- Driven wheel of a spur pair that slows a servo motor on its way to a robot's wrist bend.
- Pinion: 18 teeth, module 2, 20° pressure angle, hardened, its teeth cut 0.12 mm thin. Its axis is 83 mm from the wheel's.
- Datum: the rear wall of the gear room. The pinion's teeth run from 3 to 21 mm, and another wheel of similar size starts at 24 mm.
- Shaft: ground seat of 28.03 mm with a 16 mm bore, and a shoulder at 20 mm that faces the wall. An 8 × 7 × 14 mm key with round ends stands 2.8 mm proud.
- Pinion torque 22 N m peak, reversing; pinion speed up to 4,660 rpm.
- Runs in oil, and little backlash is wanted, since it shows at the tool. A 45:1 reducer stands between the wheel and the bend.
- 1,500 a year.

The centre distance settles the teeth: 2 × (18 + z) / 2 = 83 gives 65, a ratio of 3.61 and a pitch circle of 130 mm. The tooth force is 22 / 0.018 = 1,220 N. With a face of 16 mm that is about 85 MPa at the root, easy for case-hardened 16MnCr5. The face lies 1 mm inside the pinion's at each end, so it always meshes fully, and it keeps 4 mm from both the wall and the other wheel.

The hub has to pass on 79 N m. The key's straight flank is only 6 mm long and would see about 340 MPa alone, so I don't leave it to the key. The bore is ground to 28 mm, and 0.03 mm of press shares the torque.

The blank is turned, broached for the key, hobbed and hardened, and its bore is ground last. Teeth cut 0.12 mm thin, like the pinion's, give 0.24 mm of running backlash. That is 0.21° at the wheel, and the reducer leaves 0.005° of it at the bend. It stays a plain disc, pressed against the shoulder.

CAD program (FreeCAD, mm):

```python
"""A5 wheel. z = 0 is its rear face, 4 mm from the gear room's rear wall; z runs toward the shaft's shoulder."""

import math
import FreeCAD as App
import Part
from FreeCAD import Vector

EDGE = 0.5  # chamfer of a turned edge


def polar(r, degrees):
    return Vector(r * math.cos(math.radians(degrees)), r * math.sin(math.radians(degrees)), 0)


MODULE, BACKLASH = 2, 0.12
WHEEL_TEETH = 65
WHEEL_T = 16
WHEEL_KEY = (8, 7, 14)
A5_WHEEL = (WHEEL_TEETH, WHEEL_T, 28, WHEEL_KEY)


def flank(module, teeth, thin, radii):
    """(radius, half angle in degrees) along one flank of an involute tooth of 20 degrees."""
    pitch = module * teeth / 2
    base = pitch * math.cos(math.radians(20))

    def involute(r):
        a = math.acos(min(base / r, 1))
        return math.tan(a) - a
    half = (math.pi * module / 2 - thin) / (2 * pitch) + involute(pitch)
    return [(r, math.degrees(half - involute(r))) for r in radii]


def cut_teeth(blank, module, teeth, z0, z1, thin=BACKLASH):
    """Cuts the gaps of a spur gear that has a tooth on its x axis."""
    pitch = module * teeth / 2
    root, tip = pitch - 1.25 * module, pitch + 1.1 * module
    start = max(root + 0.3 * module, pitch * math.cos(math.radians(20)))
    radii = [root, *(start + (tip - start) * t for t in (0, 0.15, 0.4, 0.7, 1))]
    side = [polar(r, a - 180 / teeth) for r, a in flank(module, teeth, thin, radii)]
    other = [Vector(p.x, -p.y, 0) for p in side]
    top = Vector(tip + 0.2, 0, 0)

    curve, other_curve = Part.BSplineCurve(), Part.BSplineCurve()
    curve.interpolate(side[1:])
    other_curve.interpolate(other[1:])
    wire = Part.Wire([
        Part.LineSegment(other[0], side[0]).toShape(),
        Part.LineSegment(side[0], side[1]).toShape(),
        curve.toShape(),
        Part.LineSegment(side[-1], top).toShape(),
        Part.LineSegment(top, other[-1]).toShape(),
        other_curve.toShape(),
        Part.LineSegment(other[1], other[0]).toShape(),
    ])
    gap = Part.Face(wire).extrude(Vector(0, 0, z1 - z0))
    gap.translate(Vector(0, 0, z0))
    return blank.cut([gap.rotated(Vector(0, 0, 0), Vector(0, 0, 1), (k + 0.5) * 360 / teeth) for k in range(teeth)])


def keyway_depth(bore, key):
    """From the axis to the floor of a hub's keyway."""
    return bore / 2 + key[1] * 0.4 + 0.3


def gear_blank(teeth, width, bore):
    """A turned ring, chamfered outside and in its bore. Its seam lies in a tooth gap and in the keyway."""
    outer, inner = MODULE * (teeth + 2) / 2, bore / 2
    points = [
        (outer - EDGE, 0), (outer, EDGE), (outer, width - EDGE), (outer - EDGE, width),
        (inner + EDGE, width), (inner, width - EDGE), (inner, EDGE), (inner + EDGE, 0),
    ]
    profile = Part.Face(Part.makePolygon([Vector(r, 0, z) for r, z in points + points[:1]]))
    profile.rotate(Vector(0, 0, 0), Vector(0, 0, 1), 180 / teeth)
    return profile.revolve(Vector(0, 0, 0), Vector(0, 0, 1), 360)


def spur_gear(teeth, width, bore, key):
    gear = cut_teeth(gear_blank(teeth, width, bore), MODULE, teeth, 0, width)
    keyway = Part.makeBox(keyway_depth(bore, key), key[0], width, Vector(0, -key[0] / 2, 0))
    return gear.cut(keyway)


result = spur_gear(*A5_WHEEL)
Part.show(result)
```
